The front half of a small robot's head needs a smooth, coloured cover that survives falls; 300 a year. Take the nod axis as datum, x forward, z up. Inside, a metal cradle has its front face at x = 46 and sends two M3 screws forward at 26 mm each side, z = 140. A camera 90 mm wide and 25 mm high ends at x = 71, centred at z = 108, and looks through a bonded visor. The visor is 1.6 mm thick, flush with the face, about 112 mm wide at z = 126 and 68 mm at z = 38. The rear shell meets this one at x = -19 near z = 105, the seam curving forward above and below. Decorative rings, 49 mm inside and 55 mm outside, are glued on both sides at x = 12, z = 97. Microphones inside must hear through the sides. The neck needs an opening about 67 mm wide.

A closed, curved skin that gets knocked suits PC-ABS: tough, easy to paint and moulded in one shot. The wall is about 2.2 mm.

The visor drops into an opening 0.4 mm larger all round and is bonded on a ledge set 1.7 mm under the skin, so 0.1 mm is left for glue. The ledge reaches about 2.3 mm under the visor's edge.

Two long bosses run back from the forehead to the cradle and take brass M3 inserts. The screws come from behind, so none shows in the face. Bosses and cores taper so that they release. The bosses' walls are 2.7 mm thick where they meet the 2.2 mm skin, twice what a moulding bears without sink marks. Walls of 1.3 mm there would taper to 0.6 mm round the inserts and split. The forehead therefore leaves the mould with two sink marks, which are filled with a flexible filler for plastics and rubbed down smooth before painting: 600 marks a year, by hand.

Six thin tongues inside the rim reach over the seam under the rear shell and keep the two in line without more screws. They clear the rear shell by 0.15 mm. This gap begins at the rim, and in front of it each tongue is one with this shell's own wall: a gap that began 2 to 5 mm further forward would leave a slot there, and mould steel only 0.15 mm thin would break.

Each side has a groove 0.6 mm deep that locates the ring, and inside it twelve 1.5 mm holes for sound. These lie across the mould's opening direction, so the mould has a slide at each ear.

CAD program (CadQuery, mm):

```python
"""Face shell."""

import math
import cadquery as cq

DRAFT = 1  # on moulded pieces
SLOPE = math.tan(math.radians(DRAFT))
SHUT_OFF = math.tan(math.radians(3))  # slope of a moulding's edge where cavity and core shut on each other
PIN_TAPER = 0.02  # of bosses and their cores, on the diameter
INSERT_D = 4


def polar(r, angle):
    return r * math.cos(math.radians(angle)), r * math.sin(math.radians(angle))


def both(*corners):
    """Corners of one half of an outline, and their mirror images."""
    return [*corners, *[(-c[0], *c[1:]) for c in reversed(corners)]]


SEAM = 0.4
HEAD_ROWS = [(17, 4, 22, 52, 24, 2.2), (24, -13, 15, 63, 35, 2.4), (36, -34, 6, 72, 46, 2.6), (54, -55, -6, 77, 58, 2.8), (76, -70, -15, 81, 66, 3.1), (100, -76, -19, 84, 70, 3.2),
             (124, -75, -18, 88, 70, 3.2), (145, -67, -12, 85, 64, 2.8), (162, -53, -6, 70, 54, 2.5), (174, -37, -1, 51, 41, 2.2), (182, -18, 3, 28, 23, 2), (185, -2, 4, 11, 7, 2)]
HEAD_SEAM = [(40, 0), (14, 24, 40), (-19, 74, 90), (-19, 128, 100), (9, 200)]
HEAD_WALL, EAR_DEPTH = 2.2, 0.6
NECK_OPENING_X, NECK_OPENING_W = (31.5, -46), 67.5  # its ends, and its width over the pitch axis
NECK_OPENING_TOP = cq.Plane((0, 0, 50.5), (1, 0, SHUT_OFF), (-SHUT_OFF, 0, 1))
VISOR = both((56, 126, 3), (53, 72, 60), (34, 38, 22))
VISOR_RIM_X, VISOR_FLARE = 62, 25  # its sides are bevelled about this x, so that neither it nor its seat runs out to a feather edge
EAR, EAR_D = (12, 97), (49, 55)
SOUND_PORT_D = 1.5
SOUND_PORTS = [(EAR[0] + u, EAR[1] + v) for u, v in [polar(r, angle) for r in (4, 8) for angle in range(0, 360, 60)]]  # for the microphones
CAMERA_X = 46
STRUT_Z = 140
FACE_SCREWS_Y = (-26, 26)
FACE_TONGUES = [(62, 140, 23, -11), (62.5, 78, -15, -16), (34, 174, 60, -1)]  # y and z of a pair, the way to the wall, x of the seam (at z = 140, 3 mm in front of it)


def outline(plane, corners):
    """A closed outline through corners (u, v) or (u, v, radius)."""
    points = [cq.Vector(c[0], c[1]) for c in corners]
    sketch = cq.Workplane(plane)
    for k, (corner, p) in enumerate(zip(corners, points)):
        start, arc = p, None
        if len(corner) == 3:
            back = (points[k - 1] - p).normalized()
            on = (points[(k + 1) % len(points)] - p).normalized()
            half, r = back.getAngle(on) / 2, corner[2]
            start = p + back * (r / math.tan(half))
            middle = p + (back + on).normalized() * (r / math.sin(half) - r)
            arc = (middle.x, middle.y), (p + on * (r / math.tan(half))).toTuple()[:2]
        sketch = sketch.lineTo(start.x, start.y) if k else sketch.moveTo(start.x, start.y)
        if arc:
            sketch = sketch.threePointArc(*arc)
    return sketch.close()


def head_body(wall=0):
    """The head's outer body, or the one that lies a wall's thickness inside it."""
    low, high, sections = HEAD_ROWS[0][0], HEAD_ROWS[-1][0], []
    centre, half = (6.5, 0, (low + high) / 2), (82.5, 70, (high - low) / 2)
    for z, back, seam, front, width, fullness in HEAD_ROWS:
        points = []
        for angle in range(0, 360, 15):
            u, v = polar(1, angle + 180)
            n, length = (fullness, front - seam) if u > 0 else (2, seam - back)
            size = (abs(u) ** n + abs(v) ** n) ** (-1 / n)
            u, v = u * size, v * size
            p = (seam + length * u, (width - 2 * SLOPE * length * abs(u)) * v, z + 1.5 * SLOPE * length * u * (z == low))
            points.append(cq.Vector(*(c + (a - c) * (1 - wall / h) for a, c, h in zip(p, centre, half))))
        edge = cq.Edge.makeSpline(points, periodic=True, parameters=list(range(len(points) + 1)))
        sections.append(cq.Wire.assembleEdges([edge]))
    return cq.Workplane(obj=cq.Solid.makeLoft(sections))


def head_parting():
    """All that lies behind the face's rim, and the opening for the neck."""
    seam = [(x + SEAM / 2, *rest) for x, *rest in HEAD_SEAM]
    behind = outline(cq.Plane.named("XZ"), seam + [(9, 230), (-140, 230), (-140, -30), (40, -30)]).extrude(120, both=True)
    flank = [(x, NECK_OPENING_W / 2 - SHUT_OFF * x, 3) for x in NECK_OPENING_X]
    neck = outline(NECK_OPENING_TOP, flank + [(x, -y, r) for x, y, r in reversed(flank)]).extrude(-80)
    return behind.union(neck)


def visor_body(grow):
    """What the visor's outline bounds: drafted above and below, and flared at the sides."""
    sections = []
    for x in (40, 100):
        flare = (x - VISOR_RIM_X) * math.tan(math.radians(VISOR_FLARE))
        corners = [(y + math.copysign(flare, flare * y), z, r) for y, z, r in VISOR]
        wire = outline(cq.Plane.named("YZ", origin=(x, 0, 0)), corners).val()
        sections.append(wire.offset2D(grow + SLOPE * (x - 100))[0])
    return cq.Workplane(obj=cq.Solid.makeLoft(sections, True))


# the visor is bonded on it
ledge = (
    visor_body(5)
    .intersect(head_body(HEAD_WALL - 0.5))
    .cut(head_body(HEAD_WALL + 1.3))
    .cut(visor_body(-1.5))
)

ears = (
    cq.Workplane("XZ", origin=(EAR[0], 0, EAR[1]))
    .circle((EAR_D[1] + 0.4) / 2)
    .circle((EAR_D[0] - 0.4) / 2)
    .extrude(80, both=True)
    .cut(head_body(EAR_DEPTH))
)

parting = head_parting()
part = (
    head_body()
    .cut(head_body(HEAD_WALL))
    .cut(parting)
    .cut(visor_body(1.2))
    .union(ledge)
    .cut(ears)
)

# Cored bosses for inserts, from their seats out to the shell's wall
# their sink marks are filled and rubbed down before painting
reach = 45
for y in FACE_SCREWS_Y:
    tip, way = cq.Vector(CAMERA_X, y, STRUT_Z), cq.Vector(1, 0, 0)
    post = cq.Solid.makeCone(8 / 2, (8 + PIN_TAPER * reach) / 2, reach, tip, way)
    core = cq.Solid.makeCone((INSERT_D + 0.03) / 2, (INSERT_D + 0.03 - PIN_TAPER * reach) / 2, reach, tip, way)
    part = part.union(cq.Workplane(obj=post).intersect(head_body(1)))
    part = part.cut(cq.Workplane(obj=core).intersect(head_body(2)))

# Ribs that reach over the seam, under the rear shell's rim, and keep the two in line
rim = parting.cut(head_body(HEAD_WALL + 0.15))  # the gap begins at this shell's rim, so that no slot parts a tongue from its own wall
for y, z, angle, seam in FACE_TONGUES:
    u, v = polar(1, angle)
    for side in (1, -1):
        rib = (
            outline(
                cq.Plane((seam - 6, side * y, z), (0, side * u, v), (1, 0, 0)),
                [(-3, -0.6, 0.4), (9, -0.6, 0.4), (9, 0.6, 0.4), (-3, 0.6, 0.4)],
            )
            .extrude(76, taper=-DRAFT / 2)
            .intersect(head_body(1))
            .cut(rim)
        )
        part = part.union(rib)

part = part.cut(cq.Workplane("XZ").pushPoints(SOUND_PORTS).circle(SOUND_PORT_D / 2).extrude(80, both=True))

result = part
```
